Leads and air hoses pass through the roll axis of a robot's forearm, and something must keep them off the turning hollow shaft and the grease beside it. The passage has to stay 50 mm clear. At the rear, a fixed aluminium gear case offers a 56 mm bore, 9 mm deep from its back face, which is the datum. Beyond it the drive shaft's bore is 53 mm, turning at up to 3,400 rpm. At the front, a 52 mm plain bush sits at 259 to 267 mm and a 52 mm lip seal at 267 to 272 mm, both turning with the forearm, ±200° at up to 410°/s. The part goes in from the rear; bush and seal are then pushed over its front end. One per robot, 50 robots a year.

Between a 50 mm passage and a 53 mm shaft there is 1.5 mm a side. A tube of 52 mm outside takes 1 mm of it and leaves 0.5 mm of running gap. It stands still in the gear case while the bush and seal turn on it at π × 52 × 410/360 = 186 mm/s, so it is stainless 304, turned from tube, with the seal's track ground.

The rear end is 56.05 mm over 8 mm, with a 1 mm lead-in, and is pressed into the case. Everything ahead of it is 52 mm, so only that short length needs force.

At 280 mm the tube ends 8 mm past the seal. Its last 2 mm taper at about 20° to open the lip without cutting it.

CAD program (CadQuery, mm):

```python
"""R cable tube."""

import cadquery as cq

R_SEAT = 300
PASSAGE = 50
CABLE_TUBE_WALL = 1
WAVE_R_OUTPUT_H = 26
TIGHT = 0.05


GEAR_CASE_BACK, TUBE_SEAT_D, TUBE_SEAT_L = 54, 56, 9


def cable_tube_profile(seat, length):
    """seat: the corners of its short pressed end. The rest passes that seat freely, and a 20 degree nose opens the lip seal that follows."""
    return [(PASSAGE / 2, 0), *seat, (TUBE_R, seat[-1][1]), (TUBE_R, length - 2), (TUBE_R - 0.7, length), (PASSAGE / 2, length)]


TUBE_R = PASSAGE / 2 + CABLE_TUBE_WALL
R_PRESSED = (TUBE_SEAT_D + TIGHT) / 2
R_TUBE = cable_tube_profile([(R_PRESSED, 0), (R_PRESSED, TUBE_SEAT_L - 1), (R_PRESSED - 0.4, TUBE_SEAT_L)], R_SEAT + WAVE_R_OUTPUT_H + 8 - GEAR_CASE_BACK)

result = cq.Workplane("XZ").polyline(R_TUBE).close().revolve(360, (0, 0, 0), (0, 1, 0))
```
